Holds a small servo motor and the bearings of its ball screw in line, on a stage's base. Origin: screw axis, at the motor plate's contact face; X towards the screw.
- Base: top at Z−12.5, beginning at X5.5. M3 threads at X8.5 and 19.5, Y±9. Dowels, 3 mm, standing 3 high, at X9.5 and 29.5. The bracket must lift off them.
- Motor plate: 35 high, 25 wide, spigot 13.96 × 1.5; M2.5 screws at Y±9.5, Z±15.
- Coupling: 12 diameter, X3.5 to 19.5; lock nut, 8 across flats, X20 to 24. Both are worked from above or the motor's side.
- Bearing pair: 11 outside, X26 to 34. A 19 mm square cover with a 1.2 mm spigot clamps the outer rings from +X, with M2.5 screws on an 18 circle.
- The coupling tolerates 0.03 mm of offset. Thrust 170 N either way.
- Keep it light; 600 yearly.

An offset of 0.03 mm between motor and screw rules out a bracket bolted together from plates, where each joint would add its own error. Wall, floor and bearing housing are one piece, milled from 6061.

The wall is 5 thick and as tall as the motor plate, so it hangs 5 mm below the sole, outside the base's edge. Its 14 mm bore takes the plate's spigot and lets the coupling through. The middle is open upwards for coupling and lock nut, over a 4 mm floor.

The housing is 10.5 long. Its 11 mm seat is 9 deep and ends on a 1.5 mm shoulder with a 9 mm hole. The cover's spigot reaches the bearings with 0.2 mm still open under its flange, so it clamps them.

Thrust acts 12.5 above the base: 170 × 12.5 = 2.1 N m, or about 73 N on each of the two more loaded foot screws. The dowel holes are 3.02, so the bracket comes off.

The model, in CadQuery:

```python
"""Drive bracket. Origin on the screw's axis, in the wall's outer face."""

import math
import cadquery as cq

AXIS_Z = 20.5
LEAD_IN = 0.3  # chamfer of bores
DOWEL_SLIP = 0.02  # reamed over size where the part comes off its dowels
NIP = 0.2  # gap under the bearing cover, so that its screws clamp the bearings
PITCH = {1.6: 0.35, 2: 0.4, 2.5: 0.45, 3: 0.5, 4: 0.7}
CLEAR = {2: 2.4, 2.5: 2.9, 3: 3.4, 4: 4.5}
BASE_T = 8
PLATE_H = 35
PLATE_SCREW_Y, PLATE_SCREW_Z = 19, 30
BRACKET_L, BRACKET_W = 35, 24
WALL_T, WALL_BORE = 5, 14
FLOOR_T = 4
HOUSING_L, HOUSING_TOP = 10.5, 10
FOOT_X, FOOT_ALONG, FOOT_ACROSS = 14, 11, 18
FOOT_DOWEL_D = 3
FOOT_DOWEL_XS = (9.5, 29.5)
FOOT_DOWEL_DEPTH = 3.5
BEARING_OD = 11
BEARING_B = 4
SHOULDER_BORE = 9
COVER_SPIGOT = 1.2
COVER_PCD = 18
COVER_THREAD = 5.8
COVER_HOLE = COVER_PCD / 2 * math.cos(math.radians(45))
SEAT_DEPTH = 2 * BEARING_B + COVER_SPIGOT - NIP


def grid(along, across, x=0, y=0):
    return [(x + i * along / 2, y + j * across / 2) for i in (-1, 1) for j in (-1, 1)]


def blind_thread(body, points, d, depth):
    """A tapped hole, with its core drilled two pitches deeper."""
    return (
        body.pushPoints(points).hole(d, depth)
        .pushPoints(points).hole(d - PITCH[d], depth + 2 * PITCH[d])
    )


def seat(body, point, d, depth):
    """A bore with its lead-in."""
    return body.pushPoints([point]).cskHole(d, d + 2 * LEAD_IN, 90, depth)


sole, housing = BASE_T - AXIS_Z, BRACKET_L - HOUSING_L
bracket = (
    cq.Workplane("XZ")
    .polyline([(0, -PLATE_H / 2), (WALL_T, -PLATE_H / 2), (WALL_T, sole), (BRACKET_L, sole), (BRACKET_L, HOUSING_TOP), (housing, HOUSING_TOP),
               (housing, sole + FLOOR_T), (WALL_T, sole + FLOOR_T), (WALL_T, PLATE_H / 2), (0, PLATE_H / 2)])
    .close()
    .extrude(BRACKET_W / 2, both=True)
)

bracket = bracket.copyWorkplane(cq.Workplane("YZ", origin=(BRACKET_L, 0, 0)))
bracket = seat(bracket, (0, 0), BEARING_OD, SEAT_DEPTH)
bracket = bracket.pushPoints([(0, 0)]).hole(SHOULDER_BORE, HOUSING_L)
bracket = blind_thread(bracket, grid(2 * COVER_HOLE, 2 * COVER_HOLE), 2.5, COVER_THREAD)

bracket = bracket.copyWorkplane(cq.Workplane("ZY"))
bracket = seat(bracket, (0, 0), WALL_BORE, WALL_T)
bracket = bracket.pushPoints(grid(PLATE_SCREW_Z, PLATE_SCREW_Y)).hole(2.5, WALL_T)

bracket = bracket.copyWorkplane(cq.Workplane(cq.Plane(origin=(0, 0, sole), xDir=(1, 0, 0), normal=(0, 0, -1))))
bracket = bracket.pushPoints(grid(FOOT_ALONG, FOOT_ACROSS, FOOT_X)).hole(CLEAR[3], FLOOR_T)
bracket = seat(bracket, (FOOT_DOWEL_XS[0], 0), FOOT_DOWEL_D + DOWEL_SLIP, FLOOR_T)
bracket = seat(bracket, (FOOT_DOWEL_XS[1], 0), FOOT_DOWEL_D + DOWEL_SLIP, FOOT_DOWEL_DEPTH)

result = bracket
```
